In a benchtop dispensing robot, a cross member ties the two sides of the base together and carries the guide bed of the moving table. Datum: the middle of its top face.

- The side frames' inner faces are 452 mm apart. Each has holes for two countersunk M6 screws, 24 mm apart fore and aft and 10 mm below the datum, with a 4 mm dowel hole midway.
- The bed rests on top, and on a second bar like this one. Above each bar, its underside has M6 threads 33 mm left and right of the datum and a 4 mm dowel hole at the datum; its screws come from below.
- Two sheet ledges stand on top, each held by an M4 screw 56 mm from the datum.
- A power supply lies 23 mm below the top face.
- A 50 N table load may sag it by 0.1 mm at most.
- 400 a year.

The load is light, so squareness and sag decide this part. I saw it from 6061 flat bar, 40 x 20 mm, and mill it to 452 mm, because its length sets the distance between the sides. With 50 N at mid-span and free ends, it sags 50 x 452³ / (48 x 69,000 x 26,667) = 0.05 mm; the bolted ends reduce that. The 20 mm height leaves 3 mm above the power supply.

The 40 mm width takes both M6 end threads with 8 mm from hole centre to edge. They are 18 mm deep, three diameters. A reamed dowel hole between them locates each end, and another on top locates the bed together with the second bar's, so the bed's screws only clamp. The end screws are countersunk in the sides, and so also keep the bar from turning about its end dowels. The bed's screws pass through two 6.6 mm holes, and the ledges get blind M4 threads. The end holes are drilled in a jig. The bar is anodised.

The part in FreeCAD (millimetres):

```python
"""Cross member. The origin is the middle of the bar, 10 mm below the datum; X runs along the bar and Z points up."""

import FreeCAD as App
import Part
from FreeCAD import Vector

PZ = Vector(0, 0, 1)
BOTH = (-1, 1)
PITCH = {3: 0.5, 4: 0.7, 5: 0.8, 6: 1}
CLEAR = {3: 3.4, 4: 4.5, 6: 6.6}
DOWEL_DEPTH = 8.5
DOWEL_TIGHT = 3.98
HALF_W = 235
SIDE_WEB = 9
CROSS_W = 40
CROSS_H = 20
CROSS_BOLTS = 12
LEDGE_SCREW_X = 56
PORT_Y = 33


def drill(shape, points, way, d, depth):
    """Holes in the face that looks along way."""
    for point in points:
        shape = shape.cut(Part.makeCylinder(d / 2, depth, point, way * -1))
    return shape


def sink(shape, points, way, d, depth):
    """A 90 degree cone at the mouth of holes of diameter d."""
    for point in points:
        shape = shape.cut(Part.makeCone(d / 2 + depth, d / 2, depth, point, way * -1))
    return shape


def tap(shape, points, way, size, depth):
    """Blind threads, drilled three pitches deeper."""
    shape = drill(shape, points, way, size, depth)
    return drill(shape, points, way, size - PITCH[size], depth + 3 * PITCH[size])


def reamed(shape, points, way, d, depth):
    shape = drill(shape, points, way, d, depth)
    return sink(shape, points, way, d, 0.3)


half = HALF_W - SIDE_WEB
member = Part.makeBox(2 * half, CROSS_W, CROSS_H, Vector(-half, -CROSS_W / 2, -CROSS_H / 2))
member = drill(member, [Vector(s * PORT_Y, 0, CROSS_H / 2) for s in BOTH], PZ, CLEAR[6], CROSS_H)
member = reamed(member, [Vector(0, 0, CROSS_H / 2)], PZ, DOWEL_TIGHT, DOWEL_DEPTH)
member = tap(member, [Vector(s * LEDGE_SCREW_X, 0, CROSS_H / 2) for s in BOTH], PZ, 4, 8)
for end in BOTH:
    way = Vector(end, 0, 0)
    member = tap(member, [Vector(end * half, s * CROSS_BOLTS, 0) for s in BOTH], way, 6, 18)
    member = reamed(member, [Vector(end * half, 0, 0)], way, DOWEL_TIGHT, DOWEL_DEPTH)

result = member
Part.show(result)
```
